Two gears in a hand-cranked toy each turn between the walls of a frame. These rings take the rubbing at three of the four walls.

- A shaft of 8 mm at most passes through each ring, which turns with its gear.
- Gear and collars have a socket at the end, 10 mm in diameter and 1.2 mm deep. The ring must plug in there and stay, so a child can slide the whole stack in at once.
- In one place two rings sit one on the other, and the pair fills 5.2 mm.
- The wall has a hole for the shaft, 8.3 mm at most.
- Nothing else comes within 11 mm of the axis.
- End thrust stays below 3.3 N, at finger speed, with some dry sand about.
- 80,000 a year, all alike.

Since a ring must plug into a gear, a collar or another ring, each has a spigot on one side and the matching socket on the other. The spigot is 10.06 mm, 0.06 mm tighter than its socket, and 1.1 mm long, so that the faces meet before it touches bottom.

The pair's 5.2 mm sets the thickness at 2.6 mm. The outside is 16 mm, with edges rounded to 1.2 mm, so a flat ring from about 10.6 to 13.6 mm rubs on the wall. That is 57 mm², and 3.3 N presses on it with only 0.06 MPa. The bore of 8.2 mm clears the shaft.

Acetal slides on a plastic wall without grease, which would only hold the sand. A plain two-plate mould makes the ring, gated at the rim, away from the rubbing face.

CAD program (CadQuery, mm):

```python
"""Thrust ring."""

from math import radians, tan
import cadquery as cq

EDGE = 0.6
DRAFT = 0.6
SLOPE = tan(radians(DRAFT))
LEAD, HOLE_LEAD = 0.5, 0.3
NUT_BORE = 8.2
CORE_D = 3.2
END_PLAY = 0.2
TIGHT = 0.06
PILOT_PLAY = 0.1
THRUST_D, THRUST_T = 16, 2.6
NEST_D, NEST_DEEP = 10, 1.2  # collars and thrust rings nest on their gear by spigots, so that each stack is handled as one


def turned(*outline):
    """A body of revolution about Z from (radius, z) corners."""
    return cq.Workplane("XZ").polyline(outline).close().revolve(360, (0, 0, 0), (0, 1, 0))


def core_pin(mouth, end, diameter=CORE_D):
    """The cutter for a drafted round bore, widest at its mouth."""
    return turned((0, mouth), (diameter / 2, mouth), (diameter / 2 - abs(end - mouth) * SLOPE, end), (0, end))


def nest(z, into):
    """The cutter for a socket that takes a spigot, in the face at z; into is 1 to cut upward and -1 downward."""
    r = NEST_D / 2
    return turned((0, z), (r + HOLE_LEAD, z), (r, z + into * HOLE_LEAD), (r, z + into * NEST_DEEP), (0, z + into * NEST_DEEP))


def nesting(body, height):
    """Gives a ring on z = 0 a spigot below and a socket on top."""
    r, bore, end = (NEST_D + TIGHT) / 2, NUT_BORE / 2, PILOT_PLAY - NEST_DEEP
    spigot = turned((bore, LEAD), (bore, end), (r - END_PLAY, end), (r, end + END_PLAY), (r, LEAD))
    return (
        body.union(spigot)
        .cut(nest(height, -1))
        .cut(core_pin(end, height / 2, NUT_BORE + (height - 2 * end) * SLOPE))
    )


ring = (
    cq.Workplane("XY")
    .circle(THRUST_D / 2)
    .extrude(THRUST_T)
    .edges("%CIRCLE")
    .fillet(2 * EDGE)
    .faces(">Z")
    .workplane(origin=(0, 0, THRUST_T))
    .hole(NUT_BORE)
)

result = nesting(ring, THRUST_T)
```
